Sixteen countersunk screws round a robot's joint need a cover that keeps out dirt and leaves nothing hard or sharp to touch, yet comes off by hand for service. The seat is a cylinder of 164 mm diameter. On one side it ends at a fixed rim, 168 mm across; 10 mm from that rim a housing of the same diameter turns past at 120°/s and must not be rubbed. The screw wells are 9.1 mm wide and spread round the seat; their mouths reach to 9.1 mm from the rim. Coolant spray and cleaning agents reach it. Each year 2,000 are fitted.

The cover must hold itself without glue or clips, so it is an endless rubber ring that grips by its own stretch. It is moulded in HNBR, which withstands coolants with mineral oil and the usual cleaners. EPDM withstands cleaners and oil-free coolant, but neat oil swells it, and so do most water-based coolants, which are emulsions of mineral oil; a swollen ring slackens and can reach the turning housing.

The free bore is 159.1 mm, 3% under the seat, and the free outside is 165.5 mm. A bore only 1% under the seat is too little to keep the ring in place: moulding can leave the bore 0.8% large, and 40 °C of warming grows the rubber some 0.5% more than its aluminium seat. Together they take 1.3%, so such a ring may hang loose and rub on the housing. At 3%, some 1.7% is left to grip with, and the ring still rolls off by hand. It is moulded 9.6 mm wide and draws in to about 9.45 mm when stretched on, so it covers the screw wells and stays about 0.5 mm from the turning housing.

Its section is 3.2 mm deep in a step of 2 mm, so the fitted ring stands about 1.2 mm proud of the rim. The two outer edges are rounded to 0.5 mm. The section is plain, with no undercut, and leaves the mould easily.

The part in OpenSCAD (millimetres):

```openscad
// Shoulder seam ring, moulded in HNBR.

$fn = 96;

RING_W = 9.6;
SEAT_DEPTH = 2;
BAND_PROUD = 1.2;
BAND_STRETCH = 0.03;  // moulding and warmth can take 0.013 of the stretch

r = 84;  // barrel and port
edge_r = 0.5;

// The half section of a band, rounded at its outer edges.
module band_section(width) {
    seat = (r - SEAT_DEPTH) * (1 - BAND_STRETCH);
    out = seat + SEAT_DEPTH + BAND_PROUD;  // free size; it stands proud of the rim once stretched on
    hull() {
        translate([seat, 0])
            square([out - edge_r - seat, width]);
        for (z = [edge_r, width - edge_r])
            translate([out - edge_r, z])
                circle(edge_r, $fn = 48);
    }
}

// A seam ring or a wide band, stretched over the radial screws. It is drawn into its seat by its stretch
module band(width) {
    rotate_extrude($fn = 360)
        band_section(width);
}

band(RING_W);
```
